Between the two steel poles of a brake magnet there is a ring-shaped seat, 237 mm outside, 150 inside and 3 deep. Its floor is cured epoxy with a narrow steel ledge at each edge. Design the friction ring that fills it.
- A soft steel armature rubs on it, dry, together with the poles. The magnet pulls with up to 15.4 kN.
- The friction coefficient on steel should be 0.37 or more, as the pull drops to 14.7 kN when the coil is hot.
- It must not carry magnetic flux from pole to pole, and must hold no asbestos.
- After fitting, ring and poles are faced in one cut.
- It can't be allowed to work loose in the seat.
- Yearly number: 2,000.

A phenolic friction compound suits this: it isn't magnetic, runs dry on steel and can be hot pressed to shape. The friction coefficient has to be proved on samples.

The ring is plain and 3 thick throughout, so it presses evenly and sits flush with the poles. I press it with a little stock on the friction face for the last cut. At that face it measures 236.2 by 150.8, which leaves 0.4 mm to the steel all round. Adhesive fills this gap as well as the bed under the ring, so the edges are held too. They have 1° of draft to leave the die.

If the ring took the magnet's whole pull, its 26,000 mm² would see 15,400 / 26,000 = 0.6 N/mm². That is light, so it needs no backing plate: resin and ledges support it everywhere.

The part in OpenSCAD (millimetres):

```openscad
// Lining.

$fn = 360;

PLAY = 0.4;  // round the lining, filled by its adhesive
DRAFT = 1;  // degrees on its edges
SEAT_OD = 237;  // the lining's seat between the poles
SEAT_ID = 150;
LINING_T = 3;  // bonded to both ledges and the cured resin, then faced in one cut with the poles

module lining() {
    ro = SEAT_OD / 2 - PLAY;
    ri = SEAT_ID / 2 + PLAY;
    inset = LINING_T * tan(DRAFT);

    // both edges draw in towards the underside
    rotate_extrude()
        polygon([
            [ri + inset, 0],
            [ro - inset, 0],
            [ro, LINING_T],
            [ri, LINING_T]
        ]);
}

lining();
```
